This steered frame of a 600 kg drive wheel hangs from a permanent kingpin of C45 steel, carries the wheel and encloses grease-filled gears. From the crossing of axle and steering axis, z along the axle and y up, it takes the pin's 44 mm spigot below y 125; a 120 × 150 × 16 mm wheel bearing from z −2; a 60 mm motor nose there, with M6 screws at (±39, 17) and (±30, −30); a 20 × 42 × 12 mm bearing at y 60 from z 43; a 101 mm gear there, z 57 to 69, and on the same shaft a 33 mm pinion, z 19 to 39, which meshes with the wheel's ring gear; a cover at z 72, with M6 screws at (±35, 108), (±59.5, 60), (±59.5, 0), (0, −59.5) and 5 mm dowels at (±59.5, 30); a 182 mm seal's lip at z 47; an M6 grease plug in the top at x −8, z 64; and a bracket at x −75 on five M8 screws. The 210 × 75 mm tyre pushes up 5.9 kN and sideways 1.77 kN; make 400 yearly.

The wheel load acts on one side of the only leg, so the leg bends under both the upward and the side push. It also has to hold a kingpin for good. Weldable cast steel, normalised to a yield of 300 MPa, answers both: the pin is pressed into a 44 mm bore through the arm, which is about 15 mm thick there, and welded. The pin's C45 is the harder half to weld: it cracks beside a cold weld, so pin and arm are preheated to about 250 °C and cooled slowly.

The gear room is a long round pocket of 52.5 mm radius, which weakens the leg just where it bends. The flanks beside it are therefore spread to 148 mm, leaving about 21 mm of steel on each side. I estimate 140 MPa there, still to be tested.

The casting parts across the axle behind the sealing disc, with 1.2° of draft and 3 mm of stock on the machined faces. The wheel bearing's seat is 119.98 mm, a sliding fit, and ends at a 128 mm shoulder. The disc is 188 mm across, wider than the seal. Two ribs tie it to the gear case.

The grease hole is drilled and tapped 15 mm deep, right through the gear room's roof, which is up to 13.7 mm thick there. At 13 mm only about a third of the hole would open into the room.

The part in CadQuery (millimetres):

```python
"""B housing."""

from math import radians, tan

import cadquery as cq

EDGE = 0.5  # lead-in on turned edges
K6 = 0.01  # interference of a small bearing's seats, ISO 286 k6 and N7; twice that from 35 mm
EASY = 0.02  # play of a seat that goes together by hand, ISO 286 g6 and H7
DRAFT = 1.2
STOCK = 3  # on the machined faces of castings
PITCH = {3: 0.5, 4: 0.7, 5: 0.8, 6: 1, 8: 1.25, 10: 1.5, 12: 1.75}  # ISO 261
CLEAR = {3: 3.4, 4: 4.5, 5: 5.5, 6: 6.6, 8: 9, 10: 11, 12: 13}  # ISO 273


def both_sides(*points):
    return [(side * x, y) for x, y in points for side in (1, -1)]


def rounded(corners, radius=0):
    """A polygon with round corners; a third number gives a corner its own radius."""
    points = [c[:2] for c in corners]
    outline = cq.Sketch().polygon([*points, points[0]])
    for corner in corners:
        if r := corner[2] if len(corner) > 2 else radius:
            nearest = cq.selectors.NearestToPointSelector((corner[0], corner[1], 0))
            outline = outline.reset().vertices(nearest).fillet(r)
    return outline.reset()


def turned(corners):
    """A round piece from the corners (diameter, z) of its half section. A third number is a radius."""
    half = rounded([(d / 2, z, *r) for d, z, *r in corners])
    return cq.Workplane("XZ").placeSketch(half).revolve(360, (0, 0, 0), (0, 1, 0))


def stadium(r, low, high, z):
    return cq.Workplane(origin=(0, (low + high) / 2, z)).slot2D(high - low + 2 * r, 2 * r, 90)


def drafted(outline, z0, z1):
    """Extrudes an outline from z0 to z1, narrowing by the draft."""
    return cq.Workplane(origin=(0, 0, z0)).placeSketch(outline).extrude(z1 - z0, taper=DRAFT)


def lofted(*sections):
    """A ruled loft through outlines, each with its z."""
    outlines = [outline.moved(cq.Location((0, 0, z))) for outline, z in sections]
    return cq.Workplane().placeSketch(*outlines).loft(ruled=True)


def taper(length):
    """What a diameter loses by draft over that length."""
    return 2 * abs(length) * tan(radians(DRAFT))


def plan(y):
    """A level plane of a piece on an axle: its x is along the axle, its y across it."""
    return cq.Workplane("ZX", origin=(0, y, 0))


def level(z):
    return cq.Workplane("XY", origin=(0, 0, z))


def tap(d, depth):
    """Sizes of a blind tapped hole: core, thread, depth of thread, depth of core."""
    return round(d - PITCH[d] + 0.01, 1), d, depth, depth + 3 * PITCH[d]


# bore, outside, width
BEARING_NJ1004 = (20, 42, 12)
BEARING_QJ1824 = (120, 150, 16)
SUPPORT_20 = (20.1, 28, 2)
DOWEL_D, DOWEL_LENGTH = 5, 12  # ISO 2338
DOWEL_DEPTH = DOWEL_LENGTH / 2 + 1
B_CENTRES = 60  # motor to countershaft
B_LARGE_TEETH = (57, 69)  # from, to
B_COUNTER_PINION = (19, 39)
B_BOSS_END, B_RACE_END = -2, 14  # the wheel bearing lies between them
B_STEP_FACE = 40.5
B_DISC_FACE = 47
B_PARTING = 56
B_BACK = 72
B_TOP = 125
B_COUNTER_BEARINGS = (B_LARGE_TEETH[0] - SUPPORT_20[2] - BEARING_NJ1004[2], 71)
B_NOSE_D = 60
B_MOTOR_SCREWS = both_sides((39, 17), (30, -30))  # the key passes beside the large gear
B_DISC_D, B_STEP_D, B_SHOULDER_D, B_CASE_R, B_ARCH_R, B_ARM_UNDER = 188, 166, 128, 66, 109, 87
B_GEAR_ROOM_R, B_GEAR_FLOOR, B_PINION_ROOM_D = 52.5, 55, 36
B_CASE_CROWN = 78  # the case keeps its full width up to the arm
B_HAUNCH, B_BLEND = (74, -10, 30), (101, 38)  # the leg's flanks beside the gear room: half width, foot, full from; the blend into the arm: radius, reach
B_RIB_ANGLES, B_RIB = (-135, -45), (8, 88, 68)  # from the disc to the case: thick, outer radius, top
B_PAD_X, B_PAD_ENDS = -75, (-26, 50)
B_ARM_PLAN = [
    (-41, -34, 26),
    (B_PAD_ENDS[0], -62, 4),
    (B_PAD_ENDS[0], B_PAD_X - 5, 0),
    (B_PARTING, B_PAD_X - 5, 0),
    (B_PARTING, B_HAUNCH[0], 0),
    (20, 62, 30),
    (-41, 36, 34),
]
B_ARM_BEVEL = (B_ARM_UNDER, B_PAD_ENDS[0] + 6)  # a point (y, z) of the bevel under the arm's free end
B_PAD_HOLES = [(117, -12), (117, 16), (117, 44), (96, 2), (96, 44)]  # y, z
B_TOP_SLOT = (40, 54, 6, 8, 3)  # from, to, width, across, depth
B_COVER_SCREWS = both_sides((35, 108), (59.5, B_CENTRES), (59.5, 0)) + [(0, -59.5)]
B_COVER_DOWELS = both_sides((59.5, 30))
B_GREASE_HOLE = (64, -8)  # right through the gear room's round roof, up to 13.7 thick there
B_PIN_SPIGOT = 44


def b_housing_casting():
    """Parted across the axle, behind the sealing disc; the arm reaches over the tyre and carries the side pad."""
    top, pad, back, disc = B_TOP + STOCK + 1, B_PAD_X - STOCK - 1, B_BACK + STOCK, B_DISC_FACE - STOCK
    (half, foot, full), (blend_r, blend_z), (rib_t, rib_r, rib_top) = B_HAUNCH, B_BLEND, B_RIB
    free_end = B_ARM_PLAN[0][0] - 1
    across = rounded([(pad, B_ARM_UNDER - 1, 3), (half, B_ARM_UNDER - 1, 3), (half, top, 14), (pad, top, 6)])
    flanks = rounded([
        (10 - B_CASE_R, foot, 3),
        (B_CASE_R - 10, foot, 3),
        (half, full, 30),
        (half, B_ARM_UNDER + 4, 20),
        (half - 26, top - 4, 10),
        (26 - half, top - 4, 10),
        (-half, B_ARM_UNDER + 4, 20),
        (-half, full, 30),
    ])
    web = rounded([(-half, full), (half, full), (half, B_ARM_UNDER + 6), (-half, B_ARM_UNDER + 6)])
    arm_back = rounded([(-58, B_ARM_UNDER + 4, 3), (58, B_ARM_UNDER + 4, 3), (58, top - 0.5, 22), (-58, top - 0.5, 12)])

    y, z = B_ARM_BEVEL
    bevel = (
        cq.Workplane("YZ")
        .polyline([(y + 40, z - 40), (y - 40, z + 40), (y - 40, z - 40)])
        .close()
        .extrude(200, both=True)
    )
    arch = turned([
        (2 * B_ARCH_R + taper(blend_z - free_end), free_end),
        (2 * B_ARCH_R, blend_z),
        (2 * blend_r, B_DISC_FACE),
        (0, B_DISC_FACE),
        (0, free_end),
    ])
    casting = (
        drafted(across, B_PARTING, free_end)
        .intersect(plan(0).placeSketch(rounded(B_ARM_PLAN)).extrude(2 * B_TOP))
        .cut(bevel)
        .union(drafted(web, B_PARTING, blend_z))
        .cut(arch)
        .union(lofted((across, B_PARTING), (arm_back, back - 6)))
        .union(stadium(B_CASE_R + 0.5, 0, B_CASE_CROWN, B_PARTING).extrude(back - B_PARTING, taper=DRAFT))
        .union(drafted(flanks, B_PARTING, back))
    )

    rib = lofted(*[
        (rounded([(0, -thick / 2), (reach, -thick / 2), (reach, thick / 2), (0, thick / 2)], 2), z)
        for reach, thick, z in ((rib_r, rib_t, B_PARTING), (B_CASE_R - 1, rib_t - 2, rib_top))
    ])
    for angle in B_RIB_ANGLES:
        casting = casting.union(rib.rotate((0, 0, 0), (0, 0, 1), angle))

    return casting.union(turned([
        (B_SHOULDER_D + 2 * STOCK - taper(43), B_BOSS_END - STOCK, 3),
        (B_SHOULDER_D + 2 * STOCK, B_STEP_FACE - STOCK, 3),
        (B_STEP_D + 5, B_STEP_FACE - STOCK, 2),
        (B_STEP_D + 6, disc, 2),
        (B_DISC_D - taper(12), disc),
        (B_DISC_D, B_PARTING),
        (0, B_PARTING),
        (0, B_BOSS_END - STOCK),
    ]))


race_d = BEARING_QJ1824[0] - EASY
B_BOSS = [
    (race_d - 2 * EDGE, B_BOSS_END),
    (race_d, B_BOSS_END + EDGE),
    (race_d, B_RACE_END),
    (B_SHOULDER_D, B_RACE_END),
    (B_SHOULDER_D, B_STEP_FACE),
    (B_STEP_D, B_STEP_FACE),
    (B_STEP_D, B_DISC_FACE),
]

# what is milled away round the boss
reach = 2 * B_BLEND[0] - 2
turned_boss = turned([
    (reach, B_BOSS_END - 2 * STOCK),
    (reach, B_DISC_FACE),
    *reversed(B_BOSS),
    (0, B_BOSS_END),
    (0, B_BOSS_END - 2 * STOCK),
])

counter = (0, B_CENTRES)
counter_seat_d = BEARING_NJ1004[1] - 2 * K6
start, end, width, across, depth = B_TOP_SLOT

# machined faces
housing = (
    b_housing_casting()
    .intersect(cq.Workplane(origin=(0, B_TOP - 200, B_BACK - 200)).box(400, 400, 400))
    .cut(cq.Workplane(origin=(B_PAD_X - 10, B_ARM_UNDER - STOCK + 30, 0)).box(20, 60, 200))
    .cut(turned_boss)
    .cut(stadium(B_GEAR_ROOM_R, 0, B_CENTRES, B_GEAR_FLOOR).extrude(B_BACK - B_GEAR_FLOOR))
)

# seats, with their lead-ins
housing = (
    housing
    .copyWorkplane(cq.Workplane(cq.Plane((0, 0, B_BOSS_END), (1, 0, 0), (0, 0, -1))))
    .cskHole(B_NOSE_D, B_NOSE_D + 2 * EDGE, 90, B_GEAR_FLOOR - B_BOSS_END)
    .copyWorkplane(level(B_GEAR_FLOOR))
    .pushPoints([counter])
    .hole(B_PINION_ROOM_D, B_GEAR_FLOOR - B_COUNTER_PINION[0] + 1)
    .copyWorkplane(level(B_GEAR_FLOOR))
    .pushPoints([counter])
    .cskHole(counter_seat_d, counter_seat_d + 2 * EDGE, 90, B_GEAR_FLOOR - B_COUNTER_BEARINGS[0])
    .copyWorkplane(plan(B_TOP))
    .cskHole(B_PIN_SPIGOT, B_PIN_SPIGOT + 2 * EDGE, 90, B_TOP - B_ARM_UNDER)
)

housing = housing.cut(
    plan(B_TOP).center((start + end) / 2, across).slot2D(end - start, width).extrude(-depth)
)

# screws, dowels and grease
housing = (
    housing
    .copyWorkplane(level(B_GEAR_FLOOR))
    .pushPoints(B_MOTOR_SCREWS)
    .cboreHole(CLEAR[6], 11, 12, 57)
    .copyWorkplane(level(B_BACK))
    .pushPoints(B_COVER_SCREWS)
    .cboreHole(*tap(6, 13))
    .copyWorkplane(level(B_BACK))
    .pushPoints(B_COVER_DOWELS)
    .hole(DOWEL_D, DOWEL_DEPTH)
    .copyWorkplane(cq.Workplane("ZY", origin=(B_PAD_X, 0, 0)))
    .pushPoints([(z, y) for y, z in B_PAD_HOLES])
    .cboreHole(*tap(8, 12))
    .copyWorkplane(plan(B_TOP))
    .pushPoints([B_GREASE_HOLE])
    .hole(6, 15)
)

result = housing
```
